This is the front case half of a clip-on current sensor, 50,000 a year, and it carries the whole sensor on a cable up to 19 mm thick in 70 °C air. From the underside and the middle of the cable space: a permanent rear half meets it 4.1 mm behind the middle; a taped U-shaped core, 9.3 mm wide along the cable, has legs 21.1 mm apart inside and 29.1 outside, and its bottom limb lies 12.6 up; a 1 mm circuit board lies 3.6 up, with an RJ12 jack whose face is 24.2 forward; and a swinging jaw, 11.7 wide, has a 2.3 mm stub 14.6 to the right and 55.6 up, ending 7.6 forward. Shut, the jaw pulls up with about 4 N through a springy loop whose inner face is 18.5 left at 35.2 up; open, its stub may bring 50 N; a 2.5 mm cable tie also holds the case.

The case must locate core, board and hinge from one piece, insulate, and resist flame. Flame-retardant polycarbonate, injection moulded, does this with 1.2 mm walls.

I draw it along the cable's axis, so the chamber, connector box, posts and core channels form in one pull with at least 0.5° draft on the long walls. The catch, tie hook and passage for the plug's sealing wire need slides.

Two ledges carry the core's bottom corners. They run to 3.6 mm behind the middle, so they support most of its 9.3 mm width. Ribs beside the legs leave 0.1 mm on the front face.

Flared rails lead the board in from behind. The hinge socket is 2.5 mm across and blind, so the stub cannot be pushed through.

The catch stands 0.7 mm past the loop's inner face, with a ramp above and a flat ledge below. Tapered tongues reach past the seam to line up the rear half for welding.

The model, in CadQuery:

```python
"""Housing."""

import cadquery as cq
from math import copysign, radians, tan

WALL, DRAFT, EDGE, SMALL_EDGE, PLAY = 1.2, 0.5, 0.5, 0.3, 0.1
WINDOW = 21
SIDE, FACE, BEVEL, KEEL, KEEL_ANGLE = 16.6, 12.6, 5.3, 3.3, 10
DECK, SEAM, DECK_SEAM = 29.5, 4.1, 5.8
POST_X, POST_IN, POST_OUT, POST_FOOT, POST_TOP = WINDOW / 2, 6, 7.3, DECK - 3, 47.9
KERB_X, KERB_TOP, RIB_X, RIB_TOP = 9.2, 30.8, 12, 41.5
COLUMN_X, COLUMN_OUT, HEAD_Z, HEAD_TOP = 12.6, 9.3, 54, 58
LATCH_WALL_TOP, HINGE_WALL_TOP = 40.2, 52.7
LEAD_IN = 0.6
LEAD_IN_L = 1
PIVOT_X = 14.6
PIVOT_Z = 55.6
SOCKET_D = 2.5
STUB_L = 1.6
EYE_X = -13.3
EYE_Y = 7.7
EYE_D = 4.6
EYE_HOLE = 2.2
EYE_T = 1.2
POST_EYE_Z = 44.7
HOOK_W, HOOK_OUT, HOOK_DROP, HOOK_T, HOOK_LIP = 4.8, 3.8, 4.1, 1.6, 1.1  # takes a cable tie 2.5 wide
WITNESS = 0.1
RAMP_Y, RAMP_DEPTH, SLOT_Y, SLOT_Z, SLOT_L = -4.5, 0.5, 2.9, 39, 11
TONGUE_IN, TONGUE_L, TONGUE_W = 14.7, 1.6, 2.4
TONGUES = [(TONGUE_IN, 46, 0.7), (14, 3.9, TONGUE_L), (-14, 3.9, TONGUE_L)]  # inner face, height, reach
BOX_FRONT, BOX_ROOT, BOX_SIDE, BOX_TOP, BOX_R, BOX_DRAFT = -25.2, -11, 12, 21, 2.5, 2
PORT = [(10.4, 6.7, 14.2), (7.1, 5.3, 6.7), (5, 4.4, 5.3)]  # clears an RJ12 plug and its latch: width, from, to
RECESS = [(6, 0.4, 0, 3.4), (5.2, 0.8, 0.9, 2.6)]  # width, depth, from, to
VENT_X, VENT_Z, VENT_DEPTH = (7.8, 10.8), (14.6, 16.4), 2.4
SEAL_W, SEAL_DEPTH, SEAL_Z, SEAL_BAR, SEAL_BAR_Z = 2.3, 3.3, 17.2, 1.2, (18.5, 19.5)
CORE_IN = 10.7
CORE_BUILD = 3.7
CORE_W = 9
CROWN_Z, CROWN_R, YOKE_R = 51.9, 5, 1
COIL_Z = 14.6
CORE_TAPE_T = 0.15
CORE_ROOM = CORE_W / 2 + CORE_TAPE_T + PLAY
LEDGE_X, LEDGE_Z, LEDGE_T = 11, COIL_Z - CORE_BUILD / 2 - 0.8, 1.4
LATCH_ROOT = (-17.7, 42)
LATCH_TIP = (-18.7, 33.6)
CATCH_Z = 35.2
CATCH_W = 2.2
CATCH_H = 4
CATCH_BITE = 0.7
BOARD_Z = 3.6
BOARD_T = 1
BOARD_BACK = FACE - WALL - 2 * PLAY
RAIL_X = 9
FORK_X = 3.5
JACK_W = 12.2
JACK_H = 11.2
SHIELD_T = 0.2
JACK_Y = -24


def across(y):
    """The plane at y, with the product's x and z as its axes."""
    return cq.Workplane("XZ", origin=(0, y, 0))


def draw(xs, zs, y0, y1, angle=DRAFT):
    """Extrudes a rectangle in x and z from y0 to y1, narrowing by the draft angle."""
    return (
        across(y0)
        .center(sum(xs) / 2, sum(zs) / 2)
        .rect(abs(xs[1] - xs[0]), abs(zs[1] - zs[0]))
        .extrude(y0 - y1, taper=angle)
    )


def rounded(y, half, z0, z1, r0, r1):
    """A symmetric outline at y, its lower corners rounded by r0 and its upper ones by r1."""
    return (
        across(y)
        .moveTo(r0 - half, z0)
        .lineTo(half - r0, z0)
        .tangentArcPoint((half, z0 + r0), relative=False)
        .lineTo(half, z1 - r1)
        .tangentArcPoint((half - r1, z1), relative=False)
        .lineTo(r1 - half, z1)
        .tangentArcPoint((-half, z1 - r1), relative=False)
        .lineTo(-half, z0 + r0)
        .tangentArcPoint((r0 - half, z0), relative=False)
        .close()
    )


def both_sides(right):
    """The corners of a symmetric outline, from those of its right half."""
    return right + [(-u, v) for u, v in reversed(right)]


def block(xs, ys, zs):
    """A box between two values of x, of y and of z."""
    centre = tuple(sum(v) / 2 for v in (xs, ys, zs))
    return cq.Workplane("XY", origin=centre).box(*(abs(b - a) for a, b in (xs, ys, zs)))


def end_face(part, side):
    """The foremost (side -1) or rearmost (side 1) face."""
    return part.faces(">Y" if side > 0 else "<Y")


def lean(y):
    """What the draft takes off a wall between the seam and y."""
    return abs(y - SEAM) * tan(radians(DRAFT))


def hull(y0, y1, half, top, inset, angle=DRAFT):
    """A tapering length of case with a shallow V underside."""
    half, floor, spare = half - inset, lean(y0) + inset, 5
    wide = half + spare
    right = [(KEEL, floor), (wide, floor + (wide - KEEL) * tan(radians(KEEL_ANGLE))), (wide, top + spare)]
    underside = across(y0).polyline(both_sides(right)).close().extrude(y0 - y1, taper=DRAFT)
    return draw((-half, half), (floor - spare, top - inset), y0, y1, angle).intersect(underside)


def chamber(side, top, inset=0):
    """The bevelled body from the seam to the front (side -1) or to the back (side 1)."""
    face, corner = side * (FACE - inset), SIDE - BEVEL - inset * tan(radians(22.5))
    bevels = (
        cq.Workplane("XY")
        .pushPoints([(k * (corner + 10), face) for k in (-1, 1)])
        .polygon(4, 20)
        .extrude(top)
    )
    return (
        hull(SEAM, face, SIDE, top, inset)
        .cut(bevels)
        .edges("|Z")
        .filter(lambda e: abs(e.Center().y - SEAM) > 1)
        .fillet(1 - inset / 2)
    )


def connector_box(inset=0):
    p = (
        hull(BOX_ROOT + inset, BOX_FRONT + inset, BOX_SIDE, BOX_TOP, inset, BOX_DRAFT)
        .edges()
        .filter(lambda e: e.BoundingBox().ylen > 1 and abs(e.Center().x) > KEEL + 1)
        .fillet(BOX_R - inset)
    )
    if not inset:
        p = end_face(p, -1).edges().fillet(SMALL_EDGE)
    return p


def seal_eye(z, root):
    """A lug for the seal wire, standing out forward from y = -root."""
    r = EYE_D / 2
    return (
        cq.Workplane("XY", origin=(EYE_X, 0, z))
        .moveTo(-r, -root)
        .lineTo(-r, -EYE_Y)
        .threePointArc((0, -EYE_Y - r), (r, -EYE_Y))
        .lineTo(r, -root)
        .close()
        .extrude(EYE_T)
        .faces("|Z")
        .edges()
        .filter(lambda e: e.Center().y < -root - PLAY)
        .fillet(0.25)
    )


def board_guide(x0, x1, root, mouth):
    # A rib with a flared slot for the board's edge
    throat, half = mouth + (0.8 if root > mouth else -0.8), BOARD_T / 2 + PLAY / 2
    slot = [(root, half), (throat, half + abs(throat - root) * tan(radians(DRAFT))), (mouth, half + 0.5)]
    gap = (
        cq.Workplane("YZ", origin=(0, 0, BOARD_Z + BOARD_T / 2))
        .polyline(slot + [(y, -z) for y, z in reversed(slot)])
        .close()
        .extrude(SIDE, both=True)
    )
    return draw((x0, x1), (0, BOARD_Z + BOARD_T + 1.4), root, mouth).cut(gap)


def case_room(side):
    # The hollow of a case half, less the ribs that stand in it
    p = chamber(side, DECK, WALL)
    if side < 0:
        p = p.union(connector_box(WALL))
        half, floor = JACK_W / 2 + SHIELD_T + 2 * PLAY, BOARD_Z + BOARD_T  # a pocket takes the jack's face
        p = p.union(
            block((-half, half), (JACK_Y - SHIELD_T, BOX_ROOT), (floor - 2 * PLAY, floor + JACK_H + SHIELD_T + 2 * PLAY))
        )
        half = SEAL_W / 2 + 1  # walls round the seal passage and behind the finger recess
        p = p.cut(block((-half, half), (BOX_FRONT, BOX_FRONT + SEAL_DEPTH + 1), (SEAL_Z - 1, BOX_TOP)))
        p = p.cut(block((-3.2, 3.2), (BOX_FRONT, BOX_FRONT + WALL + 0.6), (0, BOARD_Z - 2 * PLAY)))
    for k in (-1, 1):
        if side < 0:  # rails for the board, ledges under the core
            p = p.cut(board_guide(k * RAIL_X, k * BOX_SIDE, BOX_FRONT + WALL, WALL - FACE))
            p = p.cut(draw((k * LEDGE_X, k * SIDE), (LEDGE_Z, LEDGE_Z + LEDGE_T), -FACE, SEAM - 0.5))
        else:  # forks for the board's rear edge
            p = p.cut(board_guide(k * FORK_X, k * (FORK_X + 1), FACE - WALL, BOARD_BACK - 1.6))
    return p


def case_corings(side):
    # Channels for the core's legs, the hollow of the hinge post and the pivot socket
    inner, mouth = side * POST_IN, POST_X - PLAY / 2
    p = across(inner).center(PIVOT_X, PIVOT_Z).circle(SOCKET_D / 2).extrude(-side * (STUB_L + 0.3))
    for k in (-1, 1):
        p = p.union(draw((k * mouth, k * (SIDE - WALL)), (POST_FOOT, HEAD_Z), SEAM, inner))
        if side < 0:
            p = p.union(block((k * mouth, k * SIDE), (SEAM, DECK_SEAM), (POST_FOOT, HEAD_Z)))
    return p.union(draw((TONGUE_IN - 1, TONGUE_IN), (POST_FOOT, HEAD_Z - 2), inner, side * (COLUMN_OUT - 1.6)))


def hinge_post(side):
    """The tall bevelled post, with the square head that takes the pivot."""
    inner, outer = side * POST_IN, side * COLUMN_OUT
    corners = [(COLUMN_X, inner), (SIDE - lean(inner), inner), (SIDE - lean(outer), outer), (COLUMN_X, outer)]
    slope = (
        cq.Workplane("YZ")
        .polyline([(outer + side, HEAD_Z + 0.7), (outer - side * 5, HEAD_Z - 3.5), (outer + side, HEAD_Z - 3.5)])
        .close()
        .extrude(SIDE + 1, both=True)
    )
    head = (
        cq.Workplane("XY", origin=(0, 0, HEAD_Z - 2))
        .polyline(corners)
        .close()
        .extrude(HEAD_TOP - HEAD_Z + 2)
        .edges()
        .filter(lambda e: e.Center().z > HEAD_Z and abs(e.Center().y) > POST_IN + 1)
        .fillet(EDGE)
        .cut(slope)
    )
    return (
        block((COLUMN_X, SIDE + 1), (SEAM, outer), (DECK - 2, HEAD_Z))
        .edges("|Z")
        .edges(cq.selectors.NearestToPointSelector((COLUMN_X, outer, DECK)))
        .fillet(EDGE)
        .intersect(chamber(side, HEAD_TOP))
        .union(head)
    )


def latch_post(side):
    """The thin post that guides the jaw's nose, with its share of the side wall."""
    inner, outer = side * POST_IN, side * POST_OUT
    wall = block((-SIDE - 1, -RIB_X), (SEAM, inner), (DECK - 2, RIB_TOP)).intersect(chamber(side, HEAD_TOP))
    lead_in = (
        cq.Workplane("YZ")
        .polyline([
            (inner - side * LEAD_IN, POST_TOP - 2 * LEAD_IN_L),
            (inner + side * 2 * LEAD_IN, POST_TOP + LEAD_IN_L),
            (inner - side * LEAD_IN, POST_TOP + LEAD_IN_L),
        ])
        .close()
        .extrude(SIDE + 1, both=True)
    )
    p = draw((lean(outer) - SIDE, -POST_X), (POST_FOOT, POST_TOP), inner, outer, angle=0).edges("|Y").fillet(1)
    return end_face(p, side).edges().fillet(SMALL_EDGE).cut(lead_in).union(wall)


def tie_hook(side):
    top, root, tip = DECK - lean(side * FACE), side * (FACE - 0.8), side * (FACE + HOOK_OUT)
    p = rounded(root, HOOK_W / 2, top - HOOK_DROP, top, 1.5, EDGE).extrude(root - tip, taper=DRAFT)
    return (
        end_face(p, side)
        .edges()
        .fillet(SMALL_EDGE)
        .cut(block((-HOOK_W, HOOK_W), (0, tip - side * HOOK_LIP), (0, top - HOOK_T)))
    )


def case_half(side):
    """What housing (side -1) and cover (side 1) have in common."""
    inner, outer = side * POST_IN, side * POST_OUT
    p = (
        chamber(side, DECK)
        .faces(">Z")
        .edges()
        .filter(lambda e: abs(e.Center().y - SEAM) > PLAY)
        .fillet(EDGE)
    )
    if side < 0:
        p = p.union(connector_box())
    p = p.union(hinge_post(side)).union(latch_post(side)).union(tie_hook(side))
    guard = draw((POST_X, COLUMN_X + 1), (POST_FOOT, POST_TOP), inner, outer, angle=0)  # guard beside the hinge leg
    p = p.union(guard.edges("|Y").fillet(0.8))
    p = p.cut(case_room(side))
    if side < 0:  # the housing's deck reaches into the cover's
        p = p.union(block((-CORE_IN, CORE_IN), (SEAM, DECK_SEAM), (DECK - WALL, DECK)))
    else:
        p = p.cut(block((-CORE_IN, CORE_IN), (SEAM, DECK_SEAM), (POST_FOOT, DECK)))
    for k, wall_top in ((-1, LATCH_WALL_TOP), (1, HINGE_WALL_TOP)):
        p = p.cut(draw((0, k * (SIDE + 1)), (wall_top, HEAD_TOP), SEAM, inner))
        p = p.union(draw((k * KERB_X, k * (CORE_IN + 0.2)), (DECK - 0.6, KERB_TOP), DECK_SEAM, outer))  # kerb
    p = p.cut(case_corings(side))
    for k in (-1, 1):  # ribs that set the core's legs
        p = p.union(block((k * POST_X, k * RIB_X), (side * CORE_ROOM, inner), (DECK - WALL, RIB_TOP)))
    return p


def tongues():
    # Ribs inside the walls and under the deck, whose tapered ends set the cover for welding
    flare = (FACE - DECK_SEAM) * tan(radians(4))
    room = (
        hull(SEAM, FACE, SIDE, HEAD_TOP, WALL + PLAY / 2, 4)
        .union(block((-SIDE, SIDE), (-FACE, SEAM), (0, HEAD_TOP)))
        .cut(draw((-KEEL - flare, KEEL + flare), (DECK - WALL - PLAY - flare, DECK + flare), FACE, DECK_SEAM, 4))
    )
    p = draw((-0.7, 0.7), (DECK - WALL - 1.5, DECK - WALL / 2), WALL - FACE, DECK_SEAM + TONGUE_L)
    for x, z, reach in TONGUES:
        root = -POST_IN - 0.3 if z > DECK else -POST_OUT - 0.9
        p = p.union(draw((x, copysign(SIDE - 1, x)), (z - TONGUE_W / 2, z + TONGUE_W / 2), root, SEAM + reach))
    return p.intersect(room)


def post_eye_hole():
    """The hole of the post's seal eye, which opens through the post."""
    return (
        cq.Workplane("XY", origin=(EYE_X, 1.5 - EYE_Y, POST_EYE_Z - 0.2))
        .slot2D(3 + EYE_HOLE + 0.3, EYE_HOLE + 0.3, 90)
        .extrude(EYE_T + 0.7)
    )


def latch_x(z):
    """The inner face of the latch loop, which flares toward its tip."""
    (x0, z0), (x1, z1) = LATCH_ROOT, LATCH_TIP
    return x0 + (x1 - x0) * (z - z0) / (z1 - z0)


def core_ring(y0, y1, grow=0):
    half, z0, z1 = CORE_IN - grow, COIL_Z + CORE_BUILD / 2 + grow, CROWN_Z - grow
    r0, r1, build = YOKE_R - grow, CROWN_R - grow, CORE_BUILD + 2 * grow
    eye = rounded(y0, half, z0, z1, r0, r1).extrude(y0 - y1)
    return (
        rounded(y0, half + build, z0 - build, z1 + build, r0 + build, r1 + build)
        .extrude(y0 - y1)
        .cut(eye)
    )


p = case_half(-1).union(seal_eye(POST_EYE_Z, POST_OUT - PLAY)).cut(post_eye_hole())
for width, *heights in PORT:
    p = p.cut(block((-width / 2, width / 2), (BOX_FRONT, BOX_FRONT + WALL), heights))
for width, depth, *heights in RECESS:
    p = p.cut(block((-width / 2, width / 2), (BOX_FRONT, BOX_FRONT + depth), heights))
for k in (-1, 1):
    p = p.cut(block([k * x for x in VENT_X], (BOX_FRONT, BOX_FRONT + VENT_DEPTH), VENT_Z))

# passage for the plug's seal wire, round a bar
passage = block((-SEAL_W / 2, SEAL_W / 2), (BOX_FRONT, BOX_FRONT + SEAL_DEPTH), (SEAL_Z, BOX_TOP))
p = p.cut(passage.cut(block((-SEAL_W, SEAL_W), (BOX_FRONT, BOX_FRONT + SEAL_BAR), SEAL_BAR_Z)))

# parting line of the hook's slide
p = p.union(
    block((-HOOK_W / 2 - 2 * WITNESS, -HOOK_W / 2), (-FACE - WITNESS, -FACE), (BOX_TOP - EDGE, DECK - HOOK_T))
)
p = p.union(tongues())

# backs the ramp
p = p.union(
    draw((TONGUE_IN, SIDE - 0.8), (SLOT_Z - SLOT_L / 2 - 1, SLOT_Z + SLOT_L / 2 + 1), -POST_IN - 0.3, SEAM)
)
ramp = (  # ramp down to the slot in the hinge side
    cq.Workplane("XY", origin=(0, 0, SLOT_Z))
    .polyline([(SIDE, RAMP_Y), (SIDE, SEAM), (TONGUE_IN, SEAM), (TONGUE_IN, SLOT_Y), (SIDE - RAMP_DEPTH, SLOT_Y)])
    .close()
    .extrude(SLOT_L / 2, both=True)
)
p = p.cut(ramp)

nose, wall = latch_x(CATCH_Z) - CATCH_BITE, 0.3 - SIDE
catch = (  # ramp and ledge for the latch loop
    across(-CATCH_W / 2)
    .polyline([(nose, CATCH_Z), (wall, CATCH_Z), (wall, CATCH_Z + CATCH_H), (nose, CATCH_Z + 0.6)])
    .close()
    .extrude(-CATCH_W)
)
p = p.union(catch)
p = p.cut(core_ring(-CORE_ROOM, SEAM, CORE_TAPE_T))  # the core's seats in the ledges

result = p
```
